Design the fixed half of an arm hinge for a folding spraying drone. The arm swings up to 128° about a vertical pin and, when open, is locked by a conical collar.

Datum: inner end of the hinge on the arm's axis; x outward, y sideways, z up.
- A fixed tube, 30 mm outside, enters to x = 47. It has a 4.1 mm vertical through hole at x = 38.5.
- Pin: 5 mm, at x = 57, y = -25, in two flanged bushes for 7 mm holes, flange 10 x 1 mm.
- The moving half has a knuckle of 6.5 mm radius, 38 mm high. Up to 19 mm above and below the middle plane, it fills the -y side beyond x = 50.5. A 9 x 2 mm O-ring lies in a 0.9 mm step at each end of the knuckle; pressed to 1.5 mm against this part, it holds the folded arm.
- The collar closes on a cone from radius 20.2 at x = 66 to 19.35 at x = 75.4; the +y half of that cone belongs to this part.
- Leads and hose need a 26.5 mm passage.
- Two brass inserts M3 x 4, 4 mm across, sit flush in the top face at x = 35, y = 11 and at x = 57, y = -16.5.
- Load: 100 N upward at x = 391.
- Pesticide, dust, sun.
- Four per aircraft, 4,000 a year; the pin lies ahead of some arms and behind others, and one part must do for all.

Lugs, tube socket and half cone in one piece, 4,000 times a year, make this a moulding. PA6-GF30 is stiff, and the spray doesn't corrode it. The part is symmetrical about its middle plane, where the mould parts, so turning it over serves the other hand.

The arm bends the hinge with 100 N x 334 mm = 33 N m at the pin. If the two lugs took all of it, 44.5 mm apart, each would see about 750 N. On a bush seat 7 mm wide and 4.4 mm long that is 24 MPa, acceptable for this nylon. At the pin the lugs are 5.4 mm thick and clear the knuckle by 0.6 mm on each side, which with the 0.9 mm step presses the O-rings to 1.5 mm. Pockets keep their walls thin. The lugs' lower corner at x = 29.5 lies at y = 0: at y = 3, a strip of their outer wall beside the wells for the rivets' heads would be only 0.5 mm thick and might not fill. Here that wall is 1.8 mm.

The tube's seat is bored to 30 mm after moulding, since draft would leave it loose. A slit with two pairs of screw ears clamps the tube, and rivet holes at x = 38.5 fix its angle. The barrel grows to 40 mm outside and runs on as a half-round tongue to x = 76, where the collar grips it. Its 40 mm alone would cut the cone short: on this half the collar would bear from x = 68.2 to 75.4, on 7.2 mm of the 9.4 mm, and stand up to 0.2 mm clear before that. So the barrel rises from radius 20 at x = 65 to 20.2 at x = 66 and the cone starts there, and the collar bears on all 9.4 mm.

CAD program (CadQuery, mm):

```python
"""Hinge root."""

import math
import cadquery as cq

DRAFT, PIN_DRAFT = 1, 0.6
M3_CLEAR = 3.4
TUBE_D, TUBE_BORE = 30, 27.6
RIVET_HOLE = 4.1
RIVET_WELL = 9.5
PIN_X = 57
PIN_Y = -25
SLEEVE_L, SLEEVE_D, BARREL_D = 28, 36, 40
STUB_SEAT, ROOT_RIVET_X, ROOT_RIVET_R = 47, 38.5, 18.5  # the stub runs on through sleeve and barrel; the rivets' heads lie in the lugs
COLLAR_X, TONGUE_END = 66, 76
TONGUE_TIP_R = 19.35
TONGUE_TAPER = 0.09
TONGUE_R = TONGUE_TIP_R + (TONGUE_END - 0.6 - COLLAR_X) * TONGUE_TAPER  # the cone's wide end, to which the barrel rises
LUG_IN, LUG_OUT, LUG_R = 19.5, 25, 9
LUG_PLAN = [(29.5, 15, 3.5), (41, 15, 4), (PIN_X + 12.5, PIN_Y - 1, LUG_R - 1), (PIN_X - 1, PIN_Y - 11, LUG_R - 2), (43.5, -32, 3), (43.5, -18), (29.5, 0, 3)]  # the last corner leaves 1.8 mm of wall beside the rivets' wells
LUG_POCKETS = [[(41, 10.5), (46.4, 1.4), (38.5, -6), (31.8, 3.6), (31.8, 6.6), (38, 7)], [(48, -1), (53.5, -10.5), (52, -15.2), (46.5, -17), (41, -8.5)]]
LUG_INSERTS = [(35, 11), (57, -16.5)]
KNUCKLE_R = 6.5
BUSH_D = 7
BUSH_FLANGE = 10
BUSH_LIP = 1
EAR_X, EAR_Y, EAR_D, EAR_H, SLIT = (7, 20), -21.5, 9, 7, 1.6
BOTH = (1, -1)


def tan(degrees):
    return math.tan(math.radians(degrees))


def outline(points, z):
    """A wire at height z through corners (x, y); a third number rounds that corner."""
    corners = [p[:2] for p in points]
    if sum(a[0] * b[1] - a[1] * b[0] for a, b in zip(corners, corners[1:] + corners[:1])) < 0:
        corners.reverse()
    face = cq.Face.makeFromWires(cq.Wire.makePolygon([cq.Vector(*c) for c in corners], close=True))
    for x, y, *radius in points:
        if radius and radius[0] > 0:
            corner = min(face.Vertices(), key=lambda v: (v.Center() - cq.Vector(x, y)).Length)
            face = face.fillet2D(radius[0], [corner])
    return face.moved(cq.Location(cq.Vector(0, 0, z))).outerWire()


def turned(profile):
    """A solid of revolution: corners (x, radius) about X."""
    return cq.Workplane("XZ").polyline(profile).close().revolve(360, (0, 0, 0), (1, 0, 0))


def block(x0, x1, y0, y1, z0, z1):
    return cq.Workplane("XY", origin=(x0, y0, z0)).box(x1 - x0, y1 - y0, z1 - z0, centered=False)


def rod(d, length):
    """A cylinder along X from the origin."""
    return cq.Workplane("YZ").circle(d / 2).extrude(length)


def post(d, x, y, z0, z1, draft=DRAFT):
    """A round boss or core pin that is d across at z0 and narrows toward z1."""
    length = abs(z1 - z0)
    start, way = cq.Vector(x, y, z0), cq.Vector(0, 0, math.copysign(1, z1 - z0))
    if draft:
        solid = cq.Solid.makeCone(d / 2, d / 2 - length * tan(draft), length, start, way)
    else:
        solid = cq.Solid.makeCylinder(d / 2, length, start, way)
    return cq.Workplane(obj=solid)


def inset(points, by):
    """The corners of a polygon with every side moved inward."""
    sense = math.copysign(1, sum(a[0] * b[1] - a[1] * b[0] for a, b in zip(points, points[1:] + points[:1])))
    moved = []
    for before, here, after in zip(points[-1:] + points[:-1], points, points[1:] + points[:1]):
        at = cq.Vector(*here[:2])
        u, v = (at - cq.Vector(*before[:2])).normalized(), (cq.Vector(*after[:2]) - at).normalized()
        at = at + cq.Vector(-u.y - v.y, u.x + v.x) * (sense * by / (1 + u.dot(v)))
        convex = math.copysign(1, u.cross(v).z * sense)
        moved.append((at.x, at.y, *[max(r - convex * by, 0.3) for r in here[2:]]))
    return moved


def drafted(points, z0, z1, draft=DRAFT):
    """A prism that has this outline at z0 and narrows toward z1."""
    ends = [outline(points, z0), outline(inset(points, abs(z1 - z0) * tan(draft)), z1)]
    return cq.Workplane(obj=cq.Solid.makeLoft(ends, True))


def across_y(points, y0, y1):
    """A prism along Y through corners (x, z)."""
    return cq.Workplane("XZ", origin=(0, y1, 0)).polyline(points).close().extrude(y1 - y0)


def both_ways(points, z, draft=DRAFT):
    """A prism that is widest at z = 0 and narrows toward +z and -z."""
    return drafted(points, 0, z, draft).union(drafted(points, 0, -z, draft))


def hinge_root_room():
    """What the leaf and the cables take of the root, from the stub's end outward."""
    back = PIN_X - KNUCKLE_R - 0.8
    bore = turned([(STUB_SEAT + 2, 0), (STUB_SEAT + 2, TUBE_D / 2 + 0.15), (TONGUE_END + 30, TUBE_D / 2 + 0.7), (TONGUE_END + 30, 0)])
    swing = across_y([(back, -LUG_IN), (back + 57, -LUG_IN - 0.7), (back + 57, LUG_IN + 0.7), (back, LUG_IN)], -60, 1)
    shell = block(COLLAR_X - 5, back + 57, -3, 1, -23, 23)  # beyond the lugs, the leaf's cone is wider than their gap
    limit = (
        cq.Workplane("XY", origin=(0, 0, -30))
        .polyline([(back, -60), (back + 57, -60), (back + 57, 0.6), (back, 0)])
        .close()
        .extrude(60)
    )
    return bore.union(swing.union(shell).intersect(limit))


def hinge_slit():
    slit = across_y([(-1, -SLIT / 2 - 0.3), (SLEEVE_L - 2, -SLIT / 2), (SLEEVE_L - 2, SLIT / 2), (-1, SLIT / 2 + 0.3)], -30, -10)
    return slit.faces(">X").edges("|Y").fillet(0.75)


def hinge_root_moulding():
    """The stub's seat has stock to bore."""
    seat = TUBE_D / 2
    root = (
        turned([(0, 0), (0, SLEEVE_D / 2), (SLEEVE_L - 2, SLEEVE_D / 2), (SLEEVE_L + 1, BARREL_D / 2), (COLLAR_X - 1, BARREL_D / 2), (COLLAR_X, TONGUE_R), (TONGUE_END - 0.6, TONGUE_TIP_R), (TONGUE_END, TONGUE_TIP_R - 0.6), (TONGUE_END, 0)])
        .cut(block(PIN_X - KNUCKLE_R, TONGUE_END + 1, -30, 0, -30, 30))
        .union(both_ways(LUG_PLAN, LUG_OUT))
    )
    for way in BOTH:
        for x in EAR_X:  # clamp ears
            root = root.union(drafted([(x - EAR_D / 2, -14), (x - EAR_D / 2, EAR_Y - EAR_D / 2, 4.2), (x + EAR_D / 2, EAR_Y - EAR_D / 2, 4.2), (x + EAR_D / 2, -14)], 0, way * EAR_H))
        for pocket in LUG_POCKETS:
            root = root.cut(
                drafted(pocket, way * (LUG_OUT + 1), way * 12)
                .cut(rod(BARREL_D - 0.6, 70))
                .cut(block(PIN_X - KNUCKLE_R - 3, 80, -60, 2, -LUG_IN - 2.2, LUG_IN + 2.2))
            )
        root = root.cut(post(BUSH_FLANGE + 0.2, PIN_X, PIN_Y, way * (LUG_OUT - BUSH_LIP), way * (LUG_OUT + 1), 0))
        for x, y in LUG_INSERTS:
            root = root.cut(post(4, x, y, way * (LUG_OUT - 4), way * (LUG_OUT + 1), 0))
        root = (
            root.cut(post(3.4, *LUG_INSERTS[0], way * LUG_OUT, way * 12).cut(rod(BARREL_D - 2, 70)))
            .cut(post(RIVET_WELL, ROOT_RIVET_X, 0, way * ROOT_RIVET_R, way * (LUG_OUT + 1), -DRAFT))
            .cut(drafted([(45.3, -29.5), (48, -29.5), (48, -18), (45.3, -18)], way * (LUG_OUT + 1), way * 1.5, 0.6))
        )
    root = (
        root.cut(hinge_root_room())
        .cut(turned([(-1, 0), (-1, seat + 0.5), (0, seat + 0.5), (0.6, seat - 0.1), (STUB_SEAT, seat - 0.53), (STUB_SEAT, TUBE_BORE / 2), (STUB_SEAT + 3, TUBE_BORE / 2), (STUB_SEAT + 3, 0)]))
        .cut(hinge_slit())
    )
    for x in EAR_X:
        root = root.cut(post(M3_CLEAR, x, EAR_Y, -10, 10, 0))
    for way in BOTH:
        root = root.cut(post(BUSH_D - 0.4, PIN_X, PIN_Y, way * LUG_OUT, 0, PIN_DRAFT))
    return root


result = (
    hinge_root_moulding()
    .cut(post(BUSH_D, PIN_X, PIN_Y, -LUG_OUT, LUG_OUT, 0))
    .cut(post(RIVET_HOLE, ROOT_RIVET_X, 0, -LUG_OUT, LUG_OUT, 0))
    .cut(rod(TUBE_D, STUB_SEAT))
)
```
